A robot's cables and hoses rise from its base through a round way in the turning housing above. Spatter and dust must not fall down that way, and the lines must not rub on each other or on the metal.

- The way is a plain bore of 60 mm diameter, 15 mm long, in cast aluminium.
- Lines to pass: one weld cable of 18 mm; two cables of 11 mm; five of 9 mm; three hoses of 6 mm.
- The part turns with the housing. The lines twist below it, in a free loop, and must be held here.
- No screws: there is no room for them round the bore.
- Oil mist, warm cables, 30 pieces a year.

Eleven lines have to fit a 60 mm bore, so the thick weld cable takes the middle and the other ten stand on one circle of 20 mm radius. Their angles are spaced by diameter, which leaves at least 3.3 mm of rubber between neighbouring holes and about 5 mm to the rim.

Nitrile rubber stands oil and grips without fasteners. The disc is 61.5 mm across, 1.5 mm over the bore. Pressing it in squeezes the holes, which are cut to the lines' own diameters, onto the lines. At 8 mm thick it sits wholly inside the 15 mm bore.

It is a flat shape with straight holes, so it is cut from sheet, and 30 a year need no mould. The holes are closed, without slits, to keep spatter out. The price is that the lines must be threaded through before their connectors go on.

The model, in CadQuery:

```python
"""Harness seal."""

import math
import cadquery as cq

WRIST_CABLE = 9
J1_BORE = 70
WELD_CABLE = 18


def polar(r, angle):
    return r * math.cos(math.radians(angle)), r * math.sin(math.radians(angle))


FEEDER_LEAD = 9
CABLE_WAY = J1_BORE - 10
LINES = {"J3": (9, 0), "J2": (11, 39), "gas": (6, 74), "J4": (WRIST_CABLE, 106), "J1": (11, 145), "J5": (WRIST_CABLE, 185), "control": (FEEDER_LEAD, 224), "J6": (WRIST_CABLE, 263),
         "water out": (6, 297), "water back": (6, 326)}
LINES_R, SEAL_SQUEEZE, SEAL_THICK = 20, 1.5, 8


def make_harness_seal():
    """Shuts the turret's cable way against spatter, and grips each line.."""
    profile = cq.Workplane("XY").circle((CABLE_WAY + SEAL_SQUEEZE) / 2).circle(WELD_CABLE / 2)
    for d, angle in LINES.values():
        profile = profile.moveTo(*polar(LINES_R, angle)).circle(d / 2)
    return profile.extrude(SEAL_THICK)


result = make_harness_seal()
```
